- One small belt pulley for both ends of two 1:1 drives in a robot's wrist.
- Belt: HTD 3M, 6 mm wide, 285 mm long, 106.5 mm centres, in a 7 mm wide lane.
- All shafts end in an 8 mm stub, 6.5 long, beyond a 12 mm shoulder. Each has a 2 × 2 × 6 key and an M3 end thread for a 10 × 1.5 washer.
- Driven shafts: the lane starts 2 mm beyond the shoulder.
- Motor shafts: the lane starts 2 mm before the shoulder.
- Peak torque 0.46 N m, reversing; 5,000 rpm.
- Four per robot, so 4,000 a year.

The belt gives (285 − 2 × 106.5) / 3 = 24 teeth. To use one part at both ends, the pulley is made to go on either way round.

One end has a 1 mm flange, 27 across, and a 1 mm boss, which rests on the driven shaft's shoulder. The toothed end has a recess 13 mm wide and 2 deep. On a driven shaft it takes the washer; on a motor it slips over the 12 mm shoulder. The flanges of a pair then face opposite ways and keep the belt on.

The 8 mm bore is 7 mm long, so the 6.5 mm stub ends 0.5 mm short and the screw clamps the pulley, not the shaft. The key sees 0.46 / 0.004 = 115 N on about 3.2 mm², or 36 MPa, which suits 7075-T6. The blank is turned from bar, then the tooth gaps are milled.

The part in CadQuery (millimetres):

```python
"""Wrist pulley. The lane runs from z = 0, at the flange, to z = 7.

A driven shaft's shoulder meets the boss at z = -2; a motor's meets the floor of the recess at z = 5.
"""

import math
import cadquery as cq

KEY_SIDE, KEY_WAY = 2, 1  # DIN 6885 A, with its depth in the hub
HUB_BORE = 8
HUB_STUB = 6.5
HUB_GAP = 0.5
HUB_COLLAR = 12

PITCH, TEETH, RISE = 3, 24, 0.38
GROOVE, DEPTH = 2.1, 1.2
WIDTH, FLANGE = 7, 27
PULLEY_FLANGE, PULLEY_BOSS = 1, 1
BOSS = 12.5
CHAMFER = 0.3

tip = round(PITCH * TEETH / math.pi - 2 * RISE, 2) / 2
low = -PULLEY_FLANGE - PULLEY_BOSS
# The recess in its toothed end takes the end screw, or the shoulder of a wrist motor.
floor = HUB_STUB + HUB_GAP - PULLEY_FLANGE - PULLEY_BOSS
boss, flange, bore, recess = BOSS / 2, FLANGE / 2, HUB_BORE / 2, (HUB_COLLAR + 1) / 2

outside = [
    (boss - CHAMFER, low),
    (boss, low + CHAMFER),
    (boss, -PULLEY_FLANGE),
    (flange - CHAMFER, -PULLEY_FLANGE),
    (flange, -PULLEY_FLANGE + CHAMFER),
    (flange, -CHAMFER),
    (flange - CHAMFER, 0),
    (tip, 0),
    (tip, WIDTH - CHAMFER),
    (tip - CHAMFER, WIDTH),
]
inside = [
    (bore + CHAMFER, low),
    (bore, low + CHAMFER),
    (bore, floor - CHAMFER),
    (bore + CHAMFER, floor),
    (recess, floor),
    (recess, WIDTH - CHAMFER),
    (recess + CHAMFER, WIDTH),
]
blank = (
    cq.Workplane("XZ")
    .polyline(outside + inside[::-1])
    .close()
    .revolve(360, (0, 0, 0), (0, 1, 0))
)

# A round root with flanks that open outward, drawn about the centre of the root
r = GROOVE / 2
root = tip - DEPTH + r
length, widening = 3, 0.3
lean = -widening / length
rise = math.sqrt(1 - lean**2)
mouth = r + widening
groove = (
    cq.Workplane("XY")
    .moveTo(length + mouth * lean, mouth * rise)
    .lineTo(r * lean, r * rise)
    .threePointArc((-r, 0), (r * lean, -r * rise))
    .lineTo(length + mouth * lean, -mouth * rise)
    .close()
    .extrude(WIDTH)
    .val()
)
grooves = (
    cq.Workplane("XY")
    .polarArray(root, 180 / TEETH, 360, TEETH)
    .eachpoint(lambda place: groove.moved(place))
)

# In the hub, toward +x.
keyway = cq.Workplane("XY", origin=(0, 0, low)).box(
    bore + KEY_WAY, KEY_SIDE, WIDTH - low, centered=(False, True, False)
)

result = blank.cut(grooves).cut(keyway)
```
